This member stiffens a 4 mm side plate of a tracked mower and carries the pivots of its deck lift. It lies on the plate's inner face. Measured back from the rear face of the front cross member and up from the pivot axes, it holds two 26 mm sleeves at 58 and 358 mm, which reach 33 mm in from the plate, and it ends at 477 mm against a gusset. An actuator bracket stands on it from 300 to 338 mm, with its foot 19 mm up, and is pushed rearward by 1,500 N at a pin 43 mm up. A 16 mm lashing hole in the plate, 14 mm back and 13 mm down, must stay open through it. The deck rises to 52 mm below the pivots. It works outdoors in wet grass, and 2,000 are needed a year.

The rail needs a flat top for the bracket and two walls to hold each sleeve square, so I take rectangular S235 tube, 50 x 30 x 2 mm, sawn to 477 mm. Its top lies 19 mm above the pivots and its underside 31 mm below, clear of the deck.

The actuator acts 49 mm above the tube's middle: 1,500 N x 49 mm is 74 N m. The sleeve holes leave the tube a section modulus of about 2,900 mm³, so there that gives about 25 MPa. S235 yields at 235 MPa, so 2 mm walls are enough.

A 30 mm width leaves the sleeves 3 mm proud inside, which gives room for a weld. Their holes are 26.3 mm, drilled through both walls in line, and each sleeve is welded to the inner wall and to the side plate. The 16 mm lashing hole also goes right through. The rail is powder coated after welding.

The model, in OpenSCAD:

```openscad
// Side rail. Origin: the middle of its front end, 6 mm below the pivot axes; z runs rearward, y up.
// The constants give places from the mower's nose and from the ground.

$fn = 96;
eps = 0.01;

TIE_HOLE = [82, 286];
TIE_HOLE_D = 16;
TUBE_WALL = 2;
RAIL_W = 30;
RAIL_H = 50;
RAIL_TOP = 318;
RAIL_END = 545;
RAIL_Z = RAIL_TOP - RAIL_H / 2;
CROSS_MEMBERS = [[53, RAIL_Z], [782, 240]];
RAIL_START = CROSS_MEMBERS[0][0] + RAIL_W / 2;
PIVOTS_Y = [126, 426];
PIVOT_Z = 299;
SLEEVE_D = 26;
SLEEVE_HOLE = SLEEVE_D + 0.3;

module rounded_rectangle(w, h, r) {
    offset(r = r) square([w - 2 * r, h - 2 * r], center = true);
}

module box_tube(w, h, wall, length) {
    linear_extrude(height = length)
        difference() {
            rounded_rectangle(w, h, 2 * wall);
            rounded_rectangle(w - 2 * wall, h - 2 * wall, wall);
        }
}

// A hole along x through both side walls.
module cross_hole(d, y, z) {
    translate([0, y, z])
        rotate([0, 90, 0])
            cylinder(d = d, h = RAIL_W + 2 * eps, center = true);
}

module rail() {
    difference() {
        box_tube(RAIL_W, RAIL_H, TUBE_WALL, RAIL_END - RAIL_START);
        for (y = PIVOTS_Y)
            cross_hole(SLEEVE_HOLE, PIVOT_Z - RAIL_Z, y - RAIL_START);
        // a lashing hook passes through plate and rail
        cross_hole(TIE_HOLE_D, TIE_HOLE[1] - RAIL_Z, TIE_HOLE[0] - RAIL_START);
    }
}

rail();
```
